Design the hub that passes torque from a shaft to a removable foot crank, and also meets the patient's motion stops. Stations run outward from the arm's middle.

- Shaft: 19.98 mm from 61 to 88, with two 6 x 6 x 25 mm keys centred at 74.3 and at plus and minus 60 degrees. Key tops lie 12.5 mm from the axis. A clamping nose bears at 91.
- Crank: seats at 75 and has a 35 mm bore. Three 6 mm pins on a 66 mm circle, at 5, 110 and 230 degrees, stand 6 mm proud.
- A fixed collar of 84 mm bore and 100 mm outside covers 60 to 70. Stop pins 5.6 mm thick enter it at 64.3, down to 38 mm from the axis. Contact comes when a pin's centre is 15 degrees from the hub's zero line.
- Torque: 60 N m either way, also against one stop.
- Bare hands and disinfectant reach it.
- 400 a year.

Hands and disinfectant call for bare metal that doesn't rust, so I turn the hub from 304. Even if one key took all 60 N m, it would press the keyway at 126 MPa; the pair halves that.

The 100 mm disc covers the collar with a 1 mm gap. Behind it, the waist is milled down to 60 mm so that the stop pins pass freely, except for one lug. The lug reaches 41.5 mm from the axis, and its flanks are set back by half a pin, so contact comes at 15 degrees. There it takes about 1.5 kN.

A 34.95 mm boss centres the crank, then tapers to 30 mm at its end as a lead-in. The three pin holes are 6.1 mm wide and 6.5 mm deep. If one pin did all the work it would carry 60 / 0.033 = 1.8 kN, about 50 MPa on the hole. Both keyways are broached right through.

CAD program (FreeCAD, mm):

```python
"""Hub."""

import math
import FreeCAD as App
import Part
from FreeCAD import Vector

SHAFT_END_D = 20
HUB_D, HUB_X, HUB_BOSS, HUB_TIP, HUB_END, HUB_RIM, HUB_RING = 100, (61, 75), 35, 30, 91, 4, (37, 44, 0.8)
DRIVE_PCD, DRIVE_PIN, DRIVE_ANGLES = 66, 6, (5, 110, 230)  # unevenly spaced: a crank goes on at one angle only
HUB_KEY = (6, 6, 25)
HUB_KEY_ANGLES = (-60, 60)
HUB_DRUM, HUB_WAIST, HUB_WAIST_X, STOP_LUG = 83, 60, (62, 67.5), 15  # inside the yoke's collar; half the angle of the lug
STOP_DOG = (5.6, 12)


def polar(r, degrees, centre=(0, 0)):
    return (centre[0] + r * math.cos(math.radians(degrees)), centre[1] + r * math.sin(math.radians(degrees)))


def turned(*profile):
    """A solid about z from its section (diameter, z)."""
    points = [Vector(d / 2, 0, z) for d, z in profile]
    face = Part.Face(Part.makePolygon(points + points[:1]))
    return face.revolve(Vector(0, 0, 0), Vector(0, 0, 1), 360)


def hub_keyway(key, r):
    return r + key[1] / 2 - 0.2


def stop_lug(z):
    """The hub's waist, with the lug whose flanks meet the stop screws."""
    r, fillet, offset = HUB_WAIST / 2, 4.5, STOP_DOG[0] / 2 + 0.05
    angle = STOP_LUG + math.degrees(math.asin((fillet - offset) / (r + fillet)))
    centre = polar(r + fillet, angle)  # of the fillet between flank and waist
    side = [
        polar(HUB_D / 2, STOP_LUG, polar(offset, STOP_LUG - 90)),
        polar(fillet, STOP_LUG - 90, centre),
        polar(fillet, (STOP_LUG - 90 + angle - 180) / 2, centre),
        polar(r, angle),
    ]
    a = [Vector(x, y, z) for x, y in side]
    b = [Vector(x, -y, z) for x, y in side]
    return Part.Face(Part.Wire([
        Part.LineSegment(a[0], a[1]).toShape(),
        Part.Arc(a[1], a[2], a[3]).toShape(),
        Part.Arc(a[3], Vector(-r, 0, z), b[3]).toShape(),
        Part.Arc(b[3], b[2], b[1]).toShape(),
        Part.LineSegment(b[1], b[0]).toShape(),
        Part.LineSegment(b[0], a[0]).toShape(),
    ]))


(back, face), (w0, w1), (r0, r1, deep) = HUB_X, HUB_WAIST_X, HUB_RING
hub = turned((SHAFT_END_D + 1, back), (HUB_TIP, back), (HUB_TIP, w0), (HUB_DRUM, w0), (HUB_DRUM, face - HUB_RIM), (HUB_D - 1, face - HUB_RIM), (HUB_D, face - HUB_RIM + 0.5), (HUB_D, face - 1), (HUB_D - 2, face),
             (HUB_BOSS - 0.05, face), (HUB_BOSS - 0.05, face + 7), (HUB_TIP, HUB_END), (SHAFT_END_D, HUB_END), (SHAFT_END_D, back + 0.5))

waist = stop_lug(w0).extrude(Vector(0, 0, w1 - w0))
hub = hub.cut(Part.makeCylinder(HUB_D / 2, w1 - w0, Vector(0, 0, w0)).cut(waist))

ring = Part.makeCylinder(r1 / 2, deep, Vector(0, 0, face - deep))
hub = hub.cut(ring.cut(Part.makeCylinder(r0 / 2, deep, Vector(0, 0, face - deep))))  # the ring round the boss

for a in HUB_KEY_ANGLES:
    keyway = Part.makeBox(hub_keyway(HUB_KEY, SHAFT_END_D / 2), HUB_KEY[0], HUB_END, Vector(0, -HUB_KEY[0] / 2, 0))
    keyway.rotate(Vector(0, 0, 0), Vector(0, 0, 1), a)
    hub = hub.cut(keyway)

for a in DRIVE_ANGLES:
    x, y = polar(DRIVE_PCD / 2, a)
    hub = hub.cut(Part.makeCylinder((DRIVE_PIN + 0.1) / 2, 6.5, Vector(x, y, face - 6.5)))

result = hub.removeSplitter()
Part.show(result)
```
